- Function: keeps a window's glass off the metal ledge of a vacuum box, and stops the glass at the right squeeze of its seal.
- Datum: centre of the window, on the ledge's surface.
- Ledge: steel, flat. The free strip lies between the seal groove, whose outer side is 346 mm square with R25.5 corners, and a rim 361.5 mm square inside with R10.75 corners.
- Seal: O-ring of 7 mm cord in a groove 4.7 mm deep. It is to be squeezed 20 to 28%, also under vacuum.
- Glass: 356 mm square, flat, lying parallel to the ledge.
- Load: air on the pane, 0.101 × 335² = 11.3 kN. A cushion in front presses with about 6 N/mm against the seal's 4 N/mm, both estimates, which adds 2 × 1,300 mm = 2.6 kN.
- It lies on the air side of the seal, at 5 to 60 °C. One window is upright, one level.
- 80 a year, two per box.

This ring sets a gap and carries about 14 kN between glass and steel, so it must be softer than both yet hardly give. I cut it by laser from 0.6 mm PET sheet; 80 a year do not pay for a cutting die.

The thickness sets the seal: 4.7 + 0.6 = 5.3 mm of room for a 7 mm cord is a squeeze of 24%, in the middle of the range asked for. A rubber pad would creep thinner under load and let the squeeze drift.

The ring is 360.5 mm square outside and 7 mm wide. That leaves 0.5 mm to the rim and 0.25 mm to the groove, so it drops in and does not hang over the seal. The glass covers 4.75 mm of its width, about 7,200 mm² with the corners, which gives 14,000 / 7,200 = 1.9 MPa, little for PET. Its inner corners follow the groove's R25.5. It is stuck to the ledge, or it would fall off the upright window before the pane is in.

CAD program (FreeCAD, mm):

```python
"""Pane pad."""

import FreeCAD as App
import Part
from FreeCAD import Vector

PANE = 356
PANE_R = 8
STRIP_T, WINDOW_PLAY = 2, 0.75  # the strip keeps the pane's edge off the rim
POCKET, POCKET_R = PANE + 2 * (STRIP_T + WINDOW_PLAY), PANE_R + STRIP_T + WINDOW_PLAY
PAD, PAD_W, PAD_T = POCKET - 1, 7, 0.6  # stops the pane at 24% squeeze, on the air side of its seal
CORD, SEAL_R = 7, 20  # O-rings of windows and door
SEAT_W = 9
SEAT_R = SEAL_R - CORD / 2
outer = PAD
outer_r = POCKET_R
inner = PAD - 2 * PAD_W
inner_r = SEAT_R + SEAT_W
height = PAD_T


def rounded_plate(size, radius):
    plate = Part.makeBox(size, size, height, Vector(-size / 2, -size / 2, 0))
    corners = [e for e in plate.Edges if abs(e.CenterOfMass.z - height / 2) < 1e-6]
    return plate.makeFillet(radius, corners)


result = rounded_plate(outer, outer_r).cut(rounded_plate(inner, inner_r))
Part.show(result)
```
